- Holds the two ball-spline bushes at the lower end of a telescopic tool shaft. 150 a year.
- Tube: 40 mm outside, bored to 37.3 mm for 88 mm from its lower end. It has a 12 mm side opening 41.4 mm up, for greasing, and 3.2 mm screw holes in pairs 12 and 72 mm up: one of each pair in line with the opening, the other opposite.
- Bushes: 24 mm outside, 36 mm long, each with a key 3 mm wide and 16 mm long that stands out to 13.2 mm radius. Both keys must line up, a quarter turn from the tube's side opening, which keeps the shaft's two universal joints in phase.
- Between the bushes: an 8 mm grease ring. Outside each: a seal that takes 1.7 mm, with a tongue 3 mm wide, out to 13.4 mm radius, that closes a keyway against dust.
- Worn bushes must come out from below, with the sleeve left in the tube.
- Torque: 18.3 N m peak.
- In an overrun a 32 mm washer strikes the lower end with 4 kN.
- Card dust; the shaft swings, so weight counts.

Both bushes need one straight bore, so the sleeve is a single turned piece of 6061-T6, reamed to 24 mm and 90.8 mm long. One keyway, broached from end to end, keeps the keys in line and lets the bushes slide out. Grooves near both ends take 24 mm circlips, which hold bushes, seals and grease ring.

If one key carried the whole 18.3 N m, it would press with 1.45 kN on about 13 x 1.2 mm, or 93 MPa. Two keys share it, so aluminium is enough.

The outside is 37.2 mm and is bonded into the tube. A collar 40 mm across and 4 mm thick meets the tube's end and passes the 4 kN blow on, so the bond doesn't take it. M3 threads in two pairs hold the sleeve while the bond cures. An M6 thread halfway along takes a grease nipple, in line with the tube's opening.

The part in build123d (millimetres):

```python
"""Bush sleeve. It is bonded into the tube and carries the two ball-spline bushes, which come out downward.
z runs up from the collar's lower face, 4 mm below the tube's end."""

from build123d import *

LEAD_IN = 0.5  # chamfer on collar and spigot
BOND = 0.1
TUBE_D = 40
TUBE_SEAT = 37.3
SLEEVE_COLLAR = 4
SLEEVE_SCREWS = (12, 72)
NUT_OD = 24
NUT_L = 36
GREASE_GAP = 8
WIPER_GAP = 1.7
CIRCLIP_T, CIRCLIP_GROOVE, CIRCLIP_SLOT, SLEEVE_EDGE = 1.2, 25.2, 1.3, 2.5  # DIN 472, 24 mm
SLEEVE_L = 2 * (NUT_L + WIPER_GAP + CIRCLIP_T + SLEEVE_EDGE) + GREASE_GAP
KEY_W = 3
KEYWAY_TO = 13.4
NIPPLE_SEAT = 17.5
UP, DOWN = (Align.CENTER, Align.CENTER, Align.MIN), (Align.CENTER, Align.CENTER, Align.MAX)


def outline(*points, on=Plane.XZ):
    """A closed sketch through (u, v) points; a third number rounds that corner."""
    with BuildSketch(on) as sketch:
        Polygon(*[p[:2] for p in points], align=None)
        for u, v, r in (p for p in points if len(p) == 3):
            fillet(sketch.vertices().sort_by_distance((u, v, 0))[0], r)
    return sketch.sketch


def bore(d, depth, lead_in=0.0):
    """A flat-bottomed hole down from each current place."""
    Cylinder(d / 2, depth, align=DOWN, mode=Mode.SUBTRACT)
    if lead_in:
        Cone(d / 2, d / 2 + lead_in, lead_in, align=DOWN, mode=Mode.SUBTRACT)


def tube_screws(r, *heights):
    """Pairs of places that look outward along y."""
    return [Pos(0, side * r, z) * Rot(-90 * side, 0, 0) for z in heights for side in (-1, 1)]


r, collar = (TUBE_SEAT - BOND) / 2, TUBE_D / 2
with BuildPart() as holder:
    revolve(outline((NUT_OD / 2, 0), (collar - LEAD_IN, 0), (collar, LEAD_IN), (collar, SLEEVE_COLLAR), (r, SLEEVE_COLLAR), (r, SLEEVE_L - LEAD_IN), (r - LEAD_IN, SLEEVE_L), (NUT_OD / 2, SLEEVE_L)), Axis.Z)
    with Locations(*tube_screws(r, *[SLEEVE_COLLAR + z for z in SLEEVE_SCREWS])):
        bore(3, r - NUT_OD / 2 + 1)
    with Locations((0, 0, SLEEVE_EDGE), (0, 0, SLEEVE_L - SLEEVE_EDGE - CIRCLIP_SLOT)):
        Cylinder(CIRCLIP_GROOVE / 2, CIRCLIP_SLOT, align=UP, mode=Mode.SUBTRACT)
    Box(KEYWAY_TO, KEY_W, SLEEVE_L, align=(Align.MIN, Align.CENTER, Align.MIN), mode=Mode.SUBTRACT)
    with Locations(Pos(0, NIPPLE_SEAT, SLEEVE_L / 2) * Rot(-90, 0, 0)):
        Cylinder(5, 3, align=UP, mode=Mode.SUBTRACT)
        bore(6, NIPPLE_SEAT)

result = holder.part
```
